A four-wheeled outdoor robot carries its arm and control cabinet on a deck above the chassis.

Datum: the chassis's middle, x along the vehicle.
- Supports, all level: four posts with M6 threads at (±409, ±106), and eight spacers for M5 bolts at (±80, ±152.5) and (±220, ±165).
- The tyres' tops are 12 mm below that level, from |y| = 204.5 mm outward.
- Two 20 mm wide slotted rails lie on top along y = ±220 and end at x = ±503.
- M6 bolts from the arm come down at (−409, ±106) into the posts and at (−233, ±106). Each pulls or pushes with up to 1.2 kN.
- A 35 mm cable conduit rises at (300, 0).
- A rounded edge must stand outside the rails' ends at every corner, so that a person who leans in meets it first.
- Room: 1100 × 820 mm.
- Rain and mud; 25 a year.

The loads run along two rails and across at the posts and spacers, so metal is needed only there. The deck is an open frame, laser cut in one piece from 8 mm 6061-T6, drilled and powder coated. Its windows also let the conduit through.

Two long beams lie under the rails and over the spacers. Cross beams 50 mm wide lie at x = ±220 and ±409. The rear arm bolts load the one at −220, 59 mm inside its spacers: 1200 N × 59 mm = 71 N m. In 50 × 8 mm less a 6.6 mm hole this is 153 MPa, even if the rails take no share. That is a little over half of what the alloy yields at.

At each corner a 16 mm wide rim forms a loop with a 60 mm outer radius. It reaches x = 540 and y = 290 mm, outside the rails. Between the wheels the frame narrows to y = ±234.

The part in FreeCAD (millimetres):

```python
"""Deck. An open frame: two beams, cross beams over the posts, and a guard loop at each corner."""

import FreeCAD as App
import Part
from FreeCAD import Vector

LENGTH = 1102
TYRE_D = 460
AXLE_X = (LENGTH - TYRE_D) / 2
CHASSIS_X = 387
CHASSIS_Y = 170
BAY_X = 80
SIDE_T = 10
INSIDE_Y = CHASSIS_Y - SIDE_T
SIDE_Y = CHASSIS_Y - SIDE_T / 2
JOINER_T = 15
JOINER_Y = INSIDE_Y - JOINER_T / 2
SPACER_X = 220
POST = 20
POST_Y = 106
BLOCK = (32, 36, 12)
POST_X = CHASSIS_X + BLOCK[2] + POST / 2
DECK_T = 8
DECK_X = 540
DECK_Y = 290
DECK_R = 60
DECK_RIM = 16
DECK_WAIST = 215
RAIL_Y = 220
RAIL_SCREW_XS = (-470, -321, -150, 150, 430)
ARM_RAIL_DX = POST_X - AXLE_X
ARM_X = -AXLE_X
CLEAR = {2.5: 2.9, 3: 3.4, 4: 4.5, 5: 5.5, 6: 6.6, 8: 8.5, 12: 13}
SIDES = (-1, 1)


def corners(dx, dy):
    return [(sx * dx / 2, sy * dy / 2) for sx in SIDES for sy in SIDES]


def block(dx, dy, x=0, y=0):
    """A box as thick as the deck, centred on x, y."""
    return Part.makeBox(dx, dy, DECK_T, Vector(x - dx / 2, y - dy / 2, 0))


def upright(shape):
    """The edges that run through the thickness."""
    return [e for e in shape.Edges if e.BoundBox.ZLength > DECK_T / 2]


def rounded(dx, dy, r, x=0, y=0):
    """A block with rounded corners."""
    b = block(dx, dy, x, y)
    return b.makeFillet(r, upright(b))


JOINERS = corners(2 * BAY_X, 2 * JOINER_Y)
SPACERS = [*JOINERS, *corners(2 * SPACER_X, 2 * SIDE_Y)]
POSTS = corners(2 * POST_X, 2 * POST_Y)


def sized(points, d):
    return [(x, y, d) for x, y in points]


RAIL_SCREWS = [(x, s * RAIL_Y) for x in RAIL_SCREW_XS for s in SIDES]
TIES = [(ARM_X + x, y) for x, y in corners(2 * ARM_RAIL_DX, 2 * POST_Y)]  # the first two go into the front posts


def deck_holes():
    return [Part.makeCylinder(d / 2, DECK_T, Vector(x, y, 0)) for x, y, d in sized(RAIL_SCREWS + SPACERS, CLEAR[5]) + sized(POSTS + TIES[2:], CLEAR[6])]


beam_in, beam_out, rim_x, rim_y = JOINER_Y - 12, RAIL_Y + 14, DECK_X - DECK_RIM, DECK_Y - DECK_RIM

deck = rounded(2 * DECK_X, 2 * DECK_Y, DECK_R)
waists = [rounded(2 * DECK_WAIST, 2 * (DECK_Y - beam_out), 12, 0, s * DECK_Y) for s in SIDES]

# The windows are what the beams leave open inside the rim
beams = [block(2 * POST_X, beam_out - beam_in, 0, s * (beam_in + beam_out) / 2) for s in SIDES]
beams += [block(2 * DECK_X, 2 * (beam_out - RAIL_Y), 0, s * RAIL_Y) for s in SIDES]
beams += [block(50, 2 * DECK_Y, s * x, 0) for s in SIDES for x in (POST_X, SPACER_X)]
opening = rounded(2 * rim_x, 2 * rim_y, DECK_R - DECK_RIM)
for beam in beams:
    opening = opening.cut(beam)

windows = []
for window in opening.removeSplitter().Solids:
    edges = [e for e in upright(window)
             if abs(e.CenterOfMass.x) < rim_x - 60 or abs(e.CenterOfMass.y) < RAIL_Y - 10]
    windows.append(window.makeFillet(6, edges))

for tool in waists + windows + deck_holes():
    deck = deck.cut(tool)

result = deck.removeSplitter()
Part.show(result)
```
